Soil packs between the lugs of a weeding robot's drive wheel, 120 mm across and 20 mm wide, and this holder carries the rubber blade that wipes it out. Behind and above the wheel's axle, the deck's underside lies 82 mm up with M4 nuts 104 and 118 mm back; the blade, 20 x 45 x 5 mm with a 3.6 mm hole 7 mm from its rear end, must leave the holder 74 mm back and 37 mm up, sloping 36 degrees down toward the wheel with 31 mm free. It sees about 3 N in running and up to 30 N if a stone wedges, in either direction of travel, in sun, water and grit; the yearly need is 40.

The blade needs a firm grip at an odd angle, which a print gives at no extra cost. A 16 x 20 mm post hangs from a 6 mm head plate. At its foot a slot 14 mm deep and 4.4 mm wide pinches the 5 mm rubber. One 2.9 mm tapping screw passes through the 3 mm upper jaw and the blade into the lower jaw, so a worn blade is changed with a screwdriver, once the holder is off its two M4 screws: only 45 mm lie between the blade screw's seat and the deck, too little for the driver.

Both M4 holes lie behind the post, where a driver reaches them from below. In reverse a wedged stone drags the blade's tip down and back along the wheel's rim, on a line that passes 73 mm from the front screw: 30 N x 73 mm / 93 mm³ = 24 MPa if the plate were solid, about half of what ASA stands. The print is not filled solid, so this load is to be tested.

It is printed on its side, so post, plate and jaws all bend along the layers. ASA stands the sun.

The part in build123d (millimetres):

```python
"""Scraper. The origin lies on the deck's underside, 90 mm behind the wheel's axle and 82 mm above it; y points to the rear, z up.

DECK_Z, SCRAPER_FOOT_Z and BLADE_Z are heights above the ground; SCRAPER_Y and BLADE_Y count from the robot's front, where the axle is at 64.
"""

from math import radians, tan
from build123d import *

CLEAR = {2.5: 2.9, 3: 3.4, 4: 4.5, 5: 5.5}  # clearance holes
DECK_Z = 142
WHEEL_W = 20
SCRAPER_Y = 154
SCRAPER_POST = 16
SCRAPER_FOOT_Z = 91
BLADE_Y = 138
BLADE_Z = 97
BLADE_SLOPE = 36
BLADE_GRIP = 14
BLADE_SLOT = 4.4
JAW_T = 3
BLADE_SCREW = (2.9, 13)
BLADE_PILOT_D = 2.3
SCRAPER_HEAD, SCRAPER_SCREW_YS = (35, 6), (14, 28)  # behind the post, screwed from below
HANGING = (Align.CENTER, Align.CENTER, Align.MAX)


def bore(d, depth, point=False):
    """Cuts a hole down from each current location, with or without the drill's point."""
    Cylinder(d / 2, depth, align=HANGING, mode=Mode.SUBTRACT)
    if point:
        with Locations((0, 0, -depth)):
            Cone(0, d / 2, d / 2 / tan(radians(59)), align=HANGING, mode=Mode.SUBTRACT)


BLADE_PLACE = Pos(0, BLADE_Y - SCRAPER_Y, BLADE_Z - DECK_Z) * Rot(BLADE_SLOPE, 0, 0)
BLADE_SCREW_PLACE = BLADE_PLACE * Pos(0, BLADE_GRIP / 2, BLADE_SLOT / 2 + JAW_T)

post, (head_l, head_t), slope = SCRAPER_POST / 2, SCRAPER_HEAD, tan(radians(BLADE_SLOPE))
foot = SCRAPER_FOOT_Z - DECK_Z
_, y, z = (BLADE_PLACE * Pos(0, 0, BLADE_SLOT / 2 + JAW_T)).position
with BuildPart() as scraper:
    with BuildSketch(Plane.YZ) as side:
        Polygon((head_l, 0), (-post, 0), (-post, z - (post + y) * slope), (y, z), (y + (z - foot) * slope, foot),
                (post, foot), (post, -head_t), (head_l, -head_t), align=None)
        fillet([v for v in side.vertices() if v.X < post + 1], 2)
    extrude(amount=WHEEL_W / 2, both=True)
    with Locations(BLADE_PLACE):
        Box(WHEEL_W, 2 * BLADE_GRIP, BLADE_SLOT, mode=Mode.SUBTRACT)
    with Locations(BLADE_SCREW_PLACE):
        bore(CLEAR[3], JAW_T)
        bore(BLADE_PILOT_D, BLADE_SCREW[1] + 1)
    with Locations(*[(0, y) for y in SCRAPER_SCREW_YS]):
        bore(CLEAR[4], head_t)

result = scraper.part
```
